The head of our bench hardness tester is open at the top, so that fitters can reach the lever that sets the test force. Please design what closes it. Dust must stay off the lever, and fingers off a 230 V motor, so it may come off only with a tool. It must also be earthed through the frame.

The painted frame has a step in its top face for it: 245 mm long, 184 wide, 2 deep, and open at both sides, where hands touch the edge. Measured from the step's front end and the frame's middle line:
- the opening runs from 4 to 236 mm and is 144 wide;
- four M4 threads lie at 8 and 235 mm, 83 mm to either side.

Only screw heads may stand above the frame's top face. Nothing rests on the cover in use. We build 400 testers a year.

The cover has to fill a shallow step, span a 144 mm opening and be part of the earthed enclosure. A flat plate does all three, so it is laser cut and needs no tool.

The step allows 2 mm of thickness. At equal thickness steel is about three times as stiff as aluminium, so I use DC01 sheet.

The sheet is 1.5 mm thick, because a 2 mm sheet leaves no room for the powder. At 0.06 to 0.08 mm on each face it would stand 0.12 to 0.16 mm above the frame's top face. The 1.5 mm plate is 1.62 to 1.66 mm thick when coated, and lies 0.34 to 0.38 mm below that face. It keeps about 42% of the thicker sheet's stiffness, which will do, since nothing rests on the cover.

The plate is 244.4 x 184 mm. That leaves 0.3 mm at each end for the coating and the cutting tolerance, and brings the long edges level with the frame's sides. Hands touch those edges, so the corners have a 1 mm radius and the blank is deburred in a vibratory trough before it is powder coated.

Four 4.5 mm holes take the M4 screws. The coating is masked under their heads. Paint insulates the rest of the joint, so the earth path runs from the bare seats through the screws into the frame's threads.

The model, in OpenSCAD:

```openscad
// Top cover. x = 0 lies 45 mm behind the step's front end, y = 0 on the frame's middle line and z = 0 on the step's floor; x runs to the rear.

$fn = 96;

eps = 0.01;

CLEAR_4 = 4.5;

WIDTH = 184;
TOP_COVER_X = [-45, 200];
TOP_COVER_T = 1.5;  // bare sheet; the powder adds up to 0.16, and the step is 2 deep
TOP_COVER = [TOP_COVER_X[0] + 0.3, TOP_COVER_X[1] - 0.3];
TOP_COVER_R = 1;
TOP_SCREWS = [for (x = [-37, 190], y = [-83, 83]) [x, y]];


// A block between the given limits, with its upright corners rounded.
module slab(xs, ys, zs, radius) {
    translate([xs[0], ys[0], zs[0]])
        linear_extrude(zs[1] - zs[0])
            translate([radius, radius])
                offset(r = radius)
                    square([xs[1] - xs[0] - 2 * radius, ys[1] - ys[0] - 2 * radius]);
}

module holes(places, d, depth) {
    for (p = places)
        translate([p[0], p[1], -eps])
            cylinder(d = d, h = depth + 2 * eps);
}


difference() {
    slab(TOP_COVER, [-WIDTH / 2, WIDTH / 2], [0, TOP_COVER_T], TOP_COVER_R);
    holes(TOP_SCREWS, CLEAR_4, TOP_COVER_T);
}
```
